- Insulates the copper in one slot of a 220 V servo stator from the steel.
- The slot, measured from the shaft axis, runs from 30.8 to 44.5 mm radius. It is 9.3 mm wide at the inner end and 16.6 mm at the outer, with 0.6 mm corner radii.
- A 3 mm wide mouth opens to the bore at the inner end. Wire is laid in through it by a needle, so it must stay open.
- After winding, a PET wedge 8 mm wide and 0.35 mm thick is pushed in behind the mouth and shuts it. A moulded insulator covers the steel at each end of the stack.
- The stack is 89.6 mm long. Enamelled wire 1.16 mm thick turns round its ends; at least 2 mm of surface must lie between wire and steel there.
- Pushed in from the end before winding, varnished afterwards.
- Winding at about 120 °C in service.
- 120,000 a year.

The liner must cover every steel face inside the slot that the wire could touch and take up little of the slot. PET film does both, and at about 120 °C it stays inside its 130 °C class. I crease it to the slot's profile and shear it to length, which needs no mould.

The film is 0.35 mm thick, stiff enough to be pushed in from the end and to stay open while the needle works. It follows the slot all round and also folds over the backs of the tooth tips, stopping at the 3 mm mouth. Without those lips, the innermost turns could touch bare steel. At the mouth itself only the film's 0.35 mm edge parts wire from steel, so the liner relies on the wedge there, which laps each lip by 2.5 mm.

It is 94.6 mm long, so 2.5 mm stands out at each end of the stack and gives more than the 2 mm of surface asked. The trapezoid shape keeps it from coming out through the mouth, but only friction keeps it from sliding endways until the varnish fixes it. A slide of more than 0.5 mm would leave less than 2 mm at one end, so both ends must be gauged after winding, before the varnish.

The model, in CadQuery:

```python
"""Slot liner."""

import math
import cadquery as cq

TEETH = 12
TOOTH_W = 7
SLOT_FROM = 30.8
SLOT_TO = 44.5
SLOT_MOUTH = 3
SLOT_CORNER = 0.6
SHEET_T = 0.35
SHEETS = 256
LINER_T = 0.35
CREEPAGE = 2.5
STACK_L = SHEETS * SHEET_T
COIL_L = STACK_L + 2 * CREEPAGE


def tan(degrees):
    return math.tan(math.radians(degrees))


def slot_corners(inset=0):
    """A slot between two parallel-sided teeth, lying along x, as (x, y)."""
    half = 180 / TEETH
    side = [
        (x, x * tan(half) - (TOOTH_W / 2 + inset) / math.cos(math.radians(half)))
        for x in (SLOT_FROM + inset, SLOT_TO - inset)
    ]
    return [(x, -y) for x, y in side] + side[::-1]


def slot_block(inset=0):
    """The slot as a solid of the coil's length, with its corners rounded."""
    return (
        cq.Workplane("XY")
        .polyline(slot_corners(inset))
        .close()
        .extrude(COIL_L / 2, both=True)
        .edges("|Z")
        .fillet(SLOT_CORNER - inset)
    )


mouth = cq.Workplane("XY").box(SLOT_MOUTH, SLOT_MOUTH, COIL_L).translate((SLOT_FROM, 0, 0))

liner = slot_block().cut(slot_block(LINER_T)).cut(mouth)

result = liner
```
